Two magnetic heads of a tape recorder stand side by side on this part, their feet 15 mm above an 8 mm deck. Take the point midway between the heads' centres as origin: the centres lie 7 mm to each side, the tape passes in front, and each head has a tab with two M2 clearance holes 9 and 14 mm behind its centre; the deck has two M3 clearance holes 12 mm apart, at 1.2 and 13.2 mm behind the origin. A tape guide begins 14.5 mm to the left and a pivot post 13.8 mm to the right. Felt pads press on the heads with well under 1 N. It's a sealed case, and two sets are made a year.

Both heads go on one block, because then a single milled face sets their height and keeps them parallel. It is 6061-T6, 25 by 24 mm and 15 mm high, milled in the vise and drilled and tapped in a jig.

The width fits between guide and pivot post with over a millimetre to spare on each side. The front face lies 4.8 mm ahead of the heads' centres, so the 12 mm heads stand 1.2 mm proud of it and the block can't touch the tape.

Four M2 threads, 5 mm deep, take the tabs' screws from above, where they can be slackened to aim a head. Two M3 threads, 9 mm deep, take screws from under the deck. They lie on the middle line, 7 mm aside from the M2 rows, so the holes pass each other although their depths overlap.

The part in build123d (millimetres):

```python
"""Head block. The origin is the middle of its foot on the deck, 7.2 mm behind the point midway between the heads' centres. y points to the tape, z up."""

import math
from build123d import *

def cos(degrees):
    return math.cos(math.radians(degrees))


PITCH = {2: 0.4, 2.5: 0.45, 3: 0.5, 4: 0.7, 5: 0.8, 6: 1, 8: 1.25, 10: 1.5, 12: 1.75}
REEL_AT = (-42, 0)
ROLLER_AT = (37, 0)
ROLLER_D = 22.9
TAPE_Z = 19
FILM = 0.1
REEL_HUB_D = 60
PACK_D = 80
REEL_TILT = 10
HEAD_D = 12
HEADS_AT = (46, 60)
HEAD_IN = 0.8
HEAD_SCREWS = [(0, -9), (0, -14)]
HEAD_BLOCK, HEAD_BLOCK_SCREWS = (25, 24, TAPE_Z - 4), [(0, -6), (0, 6)]
ON, UNDER = (Align.CENTER, Align.CENTER, Align.MIN), (Align.CENTER, Align.CENTER, Align.MAX)
OVER = Rot(X=180)


def on(points, z=0, frame=Pos(), down=False):
    """Places at these points of a frame's plane at height z, looking up or down."""
    return [frame * Pos(x, y, z) * (OVER if down else Pos()) for x, y in points]


def holes(places, d, depth, mode=Mode.SUBTRACT):
    """Round holes that go into the face at each place."""
    with Locations(*places):
        Cylinder(d / 2, depth, align=UNDER, mode=mode)


def blind_threads(places, size, depth):
    """Tapped holes, drilled three pitches deeper than their thread."""
    holes(places, size, depth)
    holes(places, size - PITCH[size], depth + 3 * PITCH[size])


EXIT_R = (PACK_D + REEL_HUB_D) / 2 * cos(REEL_TILT) - PACK_D / 2  # from the reel's centre to the line of the tape that leaves its tilted hub
STRAND_ANGLE = math.degrees(math.asin((EXIT_R - ROLLER_D / 2 + FILM) / math.dist(REEL_AT, ROLLER_AT)))
STRAND = Pos(*REEL_AT) * Rot(Z=STRAND_ANGLE) * Pos(0, -EXIT_R)  # x along the tape that leaves the hub, y from the heads toward the tape
HEADS = [STRAND * Pos(s, HEAD_IN - FILM - HEAD_D / 2, HEAD_BLOCK[2]) for s in HEADS_AT]
HEAD_SEAT = STRAND * Pos(sum(HEADS_AT) / 2, -HEAD_BLOCK[1] / 2 - 0.5)

with BuildPart() as block:
    Box(*HEAD_BLOCK, align=ON)
    blind_threads([place for head in HEADS for place in on(HEAD_SCREWS, 0, HEAD_SEAT.inverse() * head)], 2, 5)
    blind_threads(on(HEAD_BLOCK_SCREWS, down=True), 3, 9)

result = block.part
```
